A gold-coloured bar lies across a museum rover's deck and keeps the body level between its two side frames. Visitors see it, so it should span nearly the full 470 mm of the body. Datum: pivot axis and the bar's underside.

- Pivot hub: a 33.97 mm spigot, 6 mm long, enters from below and is bonded. Its 42 mm shoulder bears on the underside.
- Links: a 16 mm post stands under the bar at 177 mm each side of the pivot, held by an M5 screw from below that reaches 5 mm above the underside.
- The deck lies 2 mm below. Fittings on it start 60 mm ahead of the pivot and 67 mm behind.
- Motion: ±3.6° about the vertical pivot.
- Load: each link pushes 205 N fore or aft, both the same way, at a ball whose centre is 16 mm below the bar's underside.
- Dry indoor use; ten a year.

Both links push the same way, so the bar is a beam held at its middle, with 205 N x 177 mm = 36 N m there. The outline follows that moment: 104 mm wide at the hub, tapering to 44 mm beyond the links, and 458 mm long for the look.

I cut it by laser from 6 mm 6061 plate, which matches the hub's spigot and gives the M5 screws 5 mm of thread without nuts showing on top. Two pockets, 3.5 mm deep, are milled in the underside between hub and links. They save about 160 g and leave 8 mm rims at full thickness. At the pocket's inner end the bending stress is still only about 5 MPa. The links push below the plate, so each arm is twisted too: 205 N x 19 mm to the plate's mid-thickness = 3.9 N m. That gives about 25 MPa of shear at the pocket's narrow outer end, against some 160 MPa at yield for 6061-T6, so the pockets can stay.

The hub's hole is bored 34 mm for bonding. A fine line is cut along the top for looks. Anodising gives the gold colour and a surface that stands handling.

CAD program (FreeCAD, mm):

```python
"""Differential bar."""

import math

import FreeCAD as App
import Part
from FreeCAD import Vector

Z = Vector(0, 0, 1)
LEAD = 0.4  # lead-in chamfer
LEVER_Y = 182
ROD_END_B = 8  # ball width
LINK_Y = LEVER_Y - 1 - ROD_END_B / 2
BAR_T = 6
BAR = [(52, 10), (22, 214), (12, 229)]  # half width at each distance from the middle
BAR_HUB_SEAT = 34
BAR_POCKET, BAR_RIM, BAR_POCKET_DEEP = (28, 160), 8, 3.5  # in its underside


def tapped_through(at, way, d, length):
    return Part.makeCylinder(d / 2, length, at, way)


def seat(at, way, d, depth):
    """A flat-bottomed bore with its lead-in."""
    bore = Part.makeCylinder(d / 2, depth, at, way)
    return bore.fuse(Part.makeCone(d / 2 + LEAD, d / 2, LEAD, at, way))


def flat_face(corners, radius):
    """A polygon with rounded corners."""
    points = [Vector(x, y, 0) for x, y in corners]
    arcs = []
    for i, p in enumerate(points):
        a = (points[i - 1] - p).normalize()
        b = (points[(i + 1) % len(points)] - p).normalize()
        half_angle = a.getAngle(b) / 2
        setback = radius / math.tan(half_angle)
        middle = p + (a + b).normalize() * (radius / math.sin(half_angle) - radius)
        arcs.append((p + a * setback, middle, p + b * setback))
    edges = []
    for i, (start, middle, end) in enumerate(arcs):
        edges.append(Part.Arc(start, middle, end).toShape())
        edges.append(Part.LineSegment(end, arcs[(i + 1) % len(arcs)][0]).toShape())
    return Part.Face(Part.Wire(edges))


BAR_HOLES = [tapped_through(Vector(0, s * LINK_Y, 0), Z, 5, BAR_T) for s in (-1, 1)]
BAR_LINES = [(s * (BAR_HUB_SEAT / 2 + 3), s * (LINK_Y - 6)) for s in (-1, 1)] + [(s * (LINK_Y + 6), s * (BAR[-1][1] - 3)) for s in (-1, 1)]


def bar_outline():
    half = [(x, -y) for x, y in BAR[::-1]] + BAR
    return flat_face(half + [(-x, -y) for x, y in half], 12)


def bar_pockets():
    (wide, near), (narrow, far) = BAR[:2]
    half = [(wide + (narrow - wide) * (y - near) / (far - near) - BAR_RIM, y) for y in BAR_POCKET]
    return [flat_face([(s * x, s * y) for x, y in half + [(-x, y) for x, y in half[::-1]]], 7) for s in (-1, 1)]


bar = bar_outline().extrude(Z * BAR_T)
for pocket in bar_pockets():
    bar = bar.cut(pocket.extrude(Z * BAR_POCKET_DEEP))
bar = bar.cut(seat(Vector(0, 0, 0), Z, BAR_HUB_SEAT, BAR_T))
for hole in BAR_HOLES:
    bar = bar.cut(hole)
for y0, y1 in BAR_LINES:  # the line along its back
    bar = bar.cut(Part.makeBox(0.3, abs(y1 - y0), 0.6, Vector(-0.15, min(y0, y1), BAR_T - 0.3)))

result = bar
Part.show(result)
```
